A gripper hangs below a robot's tool flange, and this spacer carries it. The flange has an 80 mm pilot bore, eleven M10 threads on a 125 mm circle at 30 degree steps, and a 10 mm pin in the twelfth place. The gripper's top plate lies 85 mm below the flange face. It has a 46 mm pilot bore, six M12 x 35 screws on a 68 mm circle that come up through its 15 mm, and two 10 mm spring pins on a 72 mm circle that stand 14 mm into the spacer. Seen along the flange's axis, one M12 screw lies at the same angle as the flange's 10 mm pin, and the spring pins lie at 90 degrees to it on either side. The M10 screws go in from the gripper's side, before the plate is fitted. The wrist can put 2.7 kN m of bending and 1.3 kN m of twist through the joint. One goes on each of 50 robots a year.

Two bolt patterns of different size must be joined stiffly, so the spacer is a flange on a thick neck, turned in C45 and then drilled, reamed and tapped.

The flange is 165 mm across and 16 mm thick. The neck is 92 mm, which leaves 8.5 mm between it and the heads of the M10 screws. With its 36 mm bore the neck sees 36 MPa at 2.7 kN m, so it is there for stiffness and for room round the M12 threads.

A pilot at each end centres the joints: 6 mm long at the flange, 8 mm at the plate. The threads are 23 mm deep, for 20 mm of screw. If the screws slipped, 1.3 kN m would load each pin with 1,300 / 0.072 = 18 kN. The spring pins' holes are blind, so the pins can't work through.

CAD program (CadQuery, mm):

```python
"""Adapter. z = 0 is the end of the pilot in the robot's flange, and +z points down to the gripper: the flange face lies at z = 6 and the top plate at z = 91. The flange's pin is on +x."""

import math
import cadquery as cq


def polar(radius, angle, x=0, y=0):
    return x + radius * math.cos(math.radians(angle)), y + radius * math.sin(math.radians(angle))


def circle_of(d, count, start=0):
    return [polar(d / 2, start + 360 * k / count) for k in range(count)]


PITCH = {12: 1.75}
LEAD_IN = 0.5
SLIP = 0.04
TOOL_DOWEL, TOOL_BOLTS = circle_of(125, 12)[:1], circle_of(125, 12)[1:]  # ISO 9409-1-125-11-M10, with its 80 H7 pilot and its 10 H7 pin hole
ADAPTER_L, ADAPTER_PILOT = 91, 46  # both ends have a pilot and dowels
DOWEL_L, DOWEL_OUT = 22, 8  # spring pins; each is pressed to the end of its hole, and shut in by a blind hole in the top plate


def tap_drill(d):
    return round(d - PITCH[d] + 0.01, 1)


def tapped_hole(d, depth, point=140):
    """A blind thread has three pitches to spare."""
    r, core, deep = d / 2, tap_drill(d) / 2, depth + 3 * PITCH[d]
    tip = deep + core / math.tan(math.radians(point / 2))
    profile = [(0, -tip), (core, -deep), (core, -depth), (r, -depth), (r, 0), (0, 0)]
    return cq.Workplane("XZ").polyline(profile).close().revolve(360, (0, 0), (0, 1)).val()


def reamed_hole(d, depth, point=118):
    r, deep = d / 2, depth + 1
    tip = deep + r / math.tan(math.radians(point / 2))
    profile = [(0, -tip), (r, -deep), (r, 0), (0, 0)]
    return cq.Workplane("XZ").polyline(profile).close().revolve(360, (0, 0), (0, 1)).val()


# turned piece, with a lead-in at both ends of its outside and of its bore
adapter = (
    cq.Workplane("XY")
    .circle((80 - SLIP) / 2).extrude(6)
    .faces(">Z").workplane().circle(165 / 2).extrude(22 - 6)
    .faces(">Z").workplane().circle(92 / 2).extrude(ADAPTER_L - 22)
    .faces(">Z").workplane().circle((ADAPTER_PILOT - SLIP) / 2).extrude(8)
    .faces(">Z").workplane().hole(36)
    .faces("<Z or >Z").edges().chamfer(LEAD_IN)
)

# flange bolts and dowel
flange = cq.Workplane("XY", origin=(0, 0, 6))
adapter = adapter.cut(flange.pushPoints(TOOL_BOLTS).circle(11 / 2).extrude(16 + 1))
adapter = adapter.cut(flange.pushPoints(TOOL_DOWEL).circle(10 / 2).extrude(16 + 1))

# plate screws and plate dowels
plate = cq.Workplane("XY", origin=(0, 0, ADAPTER_L))
screw_hole = tapped_hole(12, 23)
dowel_hole = reamed_hole(10, DOWEL_L - DOWEL_OUT)
adapter = adapter.cut(plate.pushPoints(circle_of(68, 6)).eachpoint(lambda loc: screw_hole.moved(loc), True))
adapter = adapter.cut(plate.pushPoints(circle_of(72, 2, 90)).eachpoint(lambda loc: dowel_hole.moved(loc), True))

result = adapter
```
